Air drawn into a portable air conditioner must go through its cooling coil, not over the top. This part shuts the gap above the coil, and steadies the foot of the control plate.

Datum: the floor under the middle of the front face; x right, y back, z up.

- The coil's top is at z = 950. The front panel's top flange has its underside at z = 1004 and reaches back to y = 15.
- Flanges of the side panels, with back faces at y = 17, reach in to x = ±200. They have 4.5 mm holes at x = ±218, z = 977.
- The control plate's foot has its front face at y = 18, with pilot holes for 3.5 mm screws at x = 120 and 190, z = 977.
- An air temperature sensor on a screwed clip sits in front, near the middle. Its lead passes to the rear through a 20 mm grommet.
- Cold and damp, with only air pressure as load.
- 600 a year.

There is 1 mm between the side flanges and the control plate's foot, and almost no load, so this is a flat strip of 1 mm galvanised DX51D, laser cut and left unpainted.

It is 456 mm long and laps each side flange by 28 mm. It is 53 mm high and fills the height from the coil to the front panel's flange to within 0.5 mm at each edge, though it stands 2 mm behind that flange.

All the holes lie on the strip's mid-height. The ends have pilot holes for the screws from the side flanges. Clearance holes at x = 120 and 190 let screws through into the control plate. The grommet's hole is in the centre, with a pilot hole for the sensor's clip 40 mm beside it. I repeat the off-centre holes on the other half, so the strip fits either way round and cannot be put in wrongly. The spare holes leak very little air.

The model, in CadQuery:

```python
"""Baffle."""

import cadquery as cq

T = 1
COIL_SCREW_X = 218
COIL_EDGE = 228
FRONT_FLANGE_Y = 16
BAFFLE_H, BAFFLE_SCREW_Z = 53, 977
CLEAR = 4.5
PILOT = 2.7
GROMMET_HOLE = 20.2

# it fits either way round
CLEAR_X = (-190, -120, 120, 190)
PILOT_X = (-COIL_SCREW_X, -40, 40, COIL_SCREW_X)

baffle = (
    cq.Workplane("XZ", origin=(0, FRONT_FLANGE_Y + 2 * T, BAFFLE_SCREW_Z))
    .rect(2 * COIL_EDGE, BAFFLE_H)
    .pushPoints([(0, 0)])
    .circle(GROMMET_HOLE / 2)
    .pushPoints([(x, 0) for x in CLEAR_X])
    .circle(CLEAR / 2)
    .pushPoints([(x, 0) for x in PILOT_X])
    .circle(PILOT / 2)
    .extrude(T)
)

result = baffle
```
